A drag chain brings hoses to a sliding gun carriage. Its moving end hangs under a sheet arm that juts from the side of the carriage's hood. Two of these posts, 130 apart, carry the arm. Sizes are outward from the hood's wall and up from the carriage table.

- The wall is only 3 mm sheet. It bends out into a foot at the table, and the bend ends 7 up.
- The arm's underside is 218 up; it juts out 226.
- The chain's end occupies the space under the arm from 105 outward.
- Chain and hoses load the arm with up to 500 N, 162 out.
- A levelling screw, its head 60 out and 8 up, stands between the posts and needs room for a spanner.
- The hoses enter the hood between the posts, through a hole 58 across, its middle 177 up. The hole's edge is 3 from the front post, and the lip of its rubber grommet 1.

The works builds 40 machines a year, so 80 posts.

Thin sheet is the weak partner here. The chain's 500 N at 162 mm gives 81 N m, which the posts must hand over to a 3 mm wall. A short bracket would tear at it. These posts run 206 mm down the wall. Spread along the welds, pull and push act about two thirds of that apart, 137 mm, so the pull on the upper part is only about 590 N, shared by two welds.

Each post is a flat piece of 8 mm S355, cut by laser and welded to wall and arm. At the top it reaches out 85 mm, which supports the first part of the arm and stays 20 mm clear of the chain's end. From 103 mm above the table it tapers down to a foot 28 mm wide. That leaves the space over the levelling screw open for a spanner.

The foot ends 12 mm above the table, 5 mm clear of the hood's bend, so the weld stays on flat sheet. Beside the hose hole, the front post is welded on its front face only, before the arm goes on: a bead on the other face would lift the grommet's lip.

The model, in FreeCAD:

```python
"""Gun arm post. x runs outward from the hood's wall; z = 0 lies 1205 below the carriage table."""

import FreeCAD as App
import Part
from FreeCAD import Vector

SHELF_Z = 997
CARRIER_H = 80
CARRIER_R = 172
CARRIER_FOOT = CARRIER_H / 2 + 1
TABLE_Z = 1205
ARM_H = 115
ARM_POST_T = 8
ARM_Z = SHELF_Z + 2 * CARRIER_FOOT + 2 * CARRIER_R


def outline(*corners):
    points = [Vector(x, ARM_POST_T / 2, z) for x, z in corners]
    return Part.Face(Part.makePolygon(points + points[:1]))


foot = TABLE_Z + 12
width = 85

profile = outline((0, foot), (width / 3, foot), (width, ARM_Z - ARM_H), (width, ARM_Z), (0, ARM_Z))
post = profile.extrude(Vector(0, -ARM_POST_T, 0))

result = post
Part.show(result)
```
